A printed label for the right ear of a toddler's toy, 150,000 a year.

It lies in an oval recess in unpainted ABS: flat, 35.6 × 24.6 mm and 0.5 mm deep in the middle. Take the recess's centre as datum, x along its length. The ear's face falls away toward both ends of the oval while the floor stays flat, so the recess is only about 0.4 mm deep at x = ±14 and 0.2 mm at x = ±16, and runs out to nothing at the tips. A pip of 1.3 mm radius stands at its edge at (4, -12). The other ear has its pip on the opposite side, at (4, 12), and its label carries a different print, so the two must not be confused by the person who sticks them on.

Small children will rub, lick and pick at it. It must not offer an edge to a fingernail, and it must wipe clean.

PET film resists rubbing and wiping and does not tear when picked at, so the label is die-cut from printed film with adhesive on its back.

At 0.2 mm thick it lies 0.3 mm below the ear's face in the middle. An oval of 35 × 24 mm would fill the recess, but beyond x = ±16 it would stand out, by its full 0.2 mm at the tips, where a fingernail can lift it. The label is therefore 28 × 24 mm. In a recess of 35.6 mm that would leave 3.8 mm open at each end, and a nail could still get under the film, so the ears' designer is asked to shorten the recess to 28.6 × 24.6 mm on both ears; the other ear's label needs the same 28 × 24 mm. The film then lies at least 0.1 mm below the rim all round. The gap is 0.3 mm all round, enough to place it by hand without wrinkling it against the wall.

A notch of 1.6 mm radius at (4, -12) clears the pip by the same 0.3 mm. The pip sits off the middle, so the label goes in only one way up, and the other ear's label rides on the pip and will not lie flat.

The part in FreeCAD (millimetres):

```python
"""Right ear label."""

import FreeCAD as App
import Part
from FreeCAD import Vector

GAP = 0.3
FILM = 0.2
EAR_LABEL = (0, -35, 14, 12)  # x, y, a, b; a longer oval would stand out where the ear's face falls away
LABEL_PIP, LABEL_PIP_X = 2.6, 4  # a pip at the edge of the recess takes only its own label


def label_pip(s, grow=0.0):
    circle = Part.Circle(Vector(LABEL_PIP_X, s * EAR_LABEL[3], 0), Vector(0, 0, 1), LABEL_PIP / 2 + grow)
    return Part.Face(Part.Wire([circle.toShape()]))


def label(a, b, notches=()):
    face = Part.Face(Part.Wire([Part.Ellipse(Vector(0, 0, 0), a, b).toShape()]))
    for notch in notches:
        face = face.cut(notch).Faces[0]
    return face.extrude(Vector(0, 0, FILM))


result = label(*EAR_LABEL[2:4], [label_pip(-1, GAP)])
Part.show(result)
```
